The turning outer ring of a robot's base reducer. Heights run from its lower end.

Inside, it holds a shaft seal of 350 mm outside and 15 wide at the bottom, and two ball bearings of 350 mm outside, from 17 to 39 and from 77 to 99. Between them stand sixty loose pins, 10 mm thick and 37.8 long, on a 336 mm circle. The pins must be free to roll where they stand while they pass 7,840 N m, or 15,700 in an emergency stop.

A cover with a 375 mm bore, 16 deep, lies on a face at 84 and must seal there. The robot's frame lies on the cover. Its 24 M10 screws come from below on a 427 mm circle, with two 10 mm dowels at 22.5 and 202.5 degrees; the frame's face is 450 mm wide.

The arm adds 20,580 N m of tilt and 29,400 N of thrust. Coolant splashes the outside. The oil must be drainable from the side. We build 3,000 a year.

Ductile iron, sand-cast, suits a 450 mm ring with one heavy flange: strong enough for the arm, and cast close to shape. The outside is painted against coolant.

The pins lie in half-round grooves. These are drilled and reamed as whole holes in full metal, and only then does the 336 mm bore open them; a drill would run off a half-open groove. The band between the bearings is 38 mm high, which leaves the pins 0.2 mm of end play.

The flange runs from 53 to 84, so it backs most of the pins' length against their outward push. Below it the hub tapers to 364 mm, leaving about 7 mm of wall at its end, round the seal.

Bearing seats are 350.02 mm, a sliding fit, since the preload clamps these rings. A pilot of 374.97 mm with an O-ring groove centres and seals the cover, and four M5 threads hold it before the frame is on. A plugged 4 mm drain passes between two pins.

The model, in CadQuery:

```python
"""Case."""

from math import cos, radians, sin, tan
import cadquery as cq

LEAD_IN = 1  # at seats and spigots
EDGE = 0.5
SLIDE = 0.02  # play of the outer rings, which part from their seats when the reducer is opened
CAST_FILLET = 3
PINS = 60
PIN_D = 10
PIN_CIRCLE = 336
PIN_BAND = 38  # between the outer rings of the main bearings
MAIN_OD = 350
MAIN_W = 22
MAIN_SEAT_D = MAIN_OD + SLIDE
TRACK_H = 24
CARRIER_T = TRACK_H + MAIN_W
PLUG_D = 10
PLUG_PITCH = 1
PLUG_THREAD = 10
PLUG_DRILL = 12
CASE_Z = 7
FLANGE_D, FLANGE_FROM, FLANGE_TO = 450, 53, 84
CASE_END_D = 364
CASE_HUB_D, CASE_HUB_ROOT_D, CASE_CONE_H = 376, 379, 12
CASE_LAND_D, CASE_LAND_H = 388, 4  # left as cast under the flange
BAND_FROM = CARRIER_T - CASE_Z
BAND_TO = BAND_FROM + PIN_BAND
CASE_H = BAND_TO + MAIN_W
PILOT_D, PILOT_PLAY = 375, 0.03
PILOT_GROOVE_D = 370
PILOT_GROOVE_Z = FLANGE_TO + 8
PILOT_GROOVE_W = 4
HUB_DRAIN_ANGLE, HUB_DRAIN_Z, HUB_DRAIN_D = 99, BAND_FROM + 3, 4  # between two pins: drains the reducer where it stands on its base
BOLT_CIRCLE, BOLTS, BOLT_HOLE_D = 427, 24, 11  # M10 screws of the robot's frame
FRAME_DOWEL_D, FRAME_DOWEL_ANGLES = 10, (22.5, 202.5)
COVER_SCREW_ANGLES = [52.5 + 90 * k for k in range(4)]
COVER_SCREW_D = 5
COVER_THREAD, COVER_DRILL = 14, 18
TAP_DRILL = {5: 4.2, 6: 5, 8: 6.8, 10: 8.5, 12: 10.2, 16: 14}
DRILL_POINT = 140


def polar(r, angle):
    return r * cos(radians(angle)), r * sin(radians(angle))


def evenly(count, start=0):
    return [start + 360 * k / count for k in range(count)]


PIN_AT = [polar(PIN_CIRCLE / 2, a) for a in evenly(PINS)]
BOLT_AT = [polar(BOLT_CIRCLE / 2, a) for a in evenly(BOLTS)]
FRAME_DOWEL_AT = [polar(BOLT_CIRCLE / 2, a) for a in FRAME_DOWEL_ANGLES]
COVER_SCREW_AT = [polar(BOLT_CIRCLE / 2, a) for a in COVER_SCREW_ANGLES]


def turned(*corners):
    """A solid of revolution about Z from the corners (r, z) of its half section."""
    return cq.Workplane("XZ").polyline(corners).close().revolve(360, (0, 0, 0), (0, 1, 0))


def rims(body, *places):
    """The round edges about Z at the given (diameter, z)."""
    return body.edges("%CIRCLE").filter(
        lambda e: any(abs(2 * e.radius() - d) < 1e-3 and abs(e.Center().z - z) < 1e-3 for d, z in places)
    )


def blind_hole(d, depth, core, drill):
    """A blind hole that goes down from z = 0: countersink, full size to depth, core hole and drill point."""
    tip = drill + core / 2 / tan(radians(DRILL_POINT / 2))
    return turned(
        (0, 0), (d / 2 + EDGE, 0), (d / 2, -EDGE), (d / 2, -depth),
        (core / 2, -depth), (core / 2, -drill), (0, -tip),
    )


def tapped_hole(d, thread, drill):
    return blind_hole(d, thread, TAP_DRILL[d], drill)


def radially(r, angle, z):
    """A place on a round wall; its z points outward."""
    return cq.Location(cq.Plane(origin=(*polar(r, angle), z), xDir=(0, 0, -1), normal=(*polar(1, angle), 0)))


case = turned(
    (MAIN_SEAT_D / 2, 0), (CASE_END_D / 2, 0), (CASE_HUB_D / 2, CASE_CONE_H),
    (CASE_HUB_ROOT_D / 2, FLANGE_FROM - CASE_LAND_H),
    (CASE_LAND_D / 2, FLANGE_FROM - CASE_LAND_H), (CASE_LAND_D / 2, FLANGE_FROM),
    (FLANGE_D / 2, FLANGE_FROM), (FLANGE_D / 2, FLANGE_TO),
    ((PILOT_D - PILOT_PLAY) / 2, FLANGE_TO), ((PILOT_D - PILOT_PLAY) / 2, CASE_H),
    (MAIN_SEAT_D / 2, CASE_H), (MAIN_SEAT_D / 2, BAND_TO), (PIN_CIRCLE / 2, BAND_TO),
    (PIN_CIRCLE / 2, BAND_FROM), (MAIN_SEAT_D / 2, BAND_FROM),
)
case = rims(case, (CASE_HUB_ROOT_D, FLANGE_FROM - CASE_LAND_H)).fillet(CAST_FILLET)
case = rims(case, (MAIN_SEAT_D, 0), (PILOT_D - PILOT_PLAY, CASE_H), (MAIN_SEAT_D, CASE_H)).chamfer(LEAD_IN)
case = rims(case, (FLANGE_D, FLANGE_FROM), (FLANGE_D, FLANGE_TO)).chamfer(EDGE)

case = case.cut(
    cq.Workplane("XY", origin=(0, 0, PILOT_GROOVE_Z - PILOT_GROOVE_W / 2))
    .circle(PILOT_D / 2)
    .circle(PILOT_GROOVE_D / 2)
    .extrude(PILOT_GROOVE_W)
)

# half-round grooves for the pins
case = (
    case.copyWorkplane(cq.Workplane("XY", origin=(0, 0, BAND_TO)))
    .pushPoints(PIN_AT)
    .cskHole(PIN_D, PIN_D + 2 * EDGE, 90, depth=PIN_BAND)
)

hub_drain = (
    blind_hole(PLUG_D, PLUG_THREAD, PLUG_D - PLUG_PITCH, PLUG_DRILL)
    .union(cq.Workplane("XY").circle(PLUG_D / 2 + EDGE).extrude(CAST_FILLET))
    .union(cq.Workplane("XY").circle(HUB_DRAIN_D / 2).extrude(-((CASE_HUB_ROOT_D - PIN_CIRCLE) / 2 + 1)))
)
case = case.cut(
    cq.Workplane(obj=hub_drain.val().moved(radially(CASE_HUB_ROOT_D / 2, HUB_DRAIN_ANGLE, HUB_DRAIN_Z)))
)

for places, d in ((BOLT_AT, BOLT_HOLE_D), (FRAME_DOWEL_AT, FRAME_DOWEL_D)):
    case = case.copyWorkplane(cq.Workplane("XY", origin=(0, 0, FLANGE_TO))).pushPoints(places).hole(d)

cover_thread = tapped_hole(COVER_SCREW_D, COVER_THREAD, COVER_DRILL)
for x, y in COVER_SCREW_AT:
    case = case.cut(cover_thread.translate((x, y, FLANGE_TO)))

result = case
```
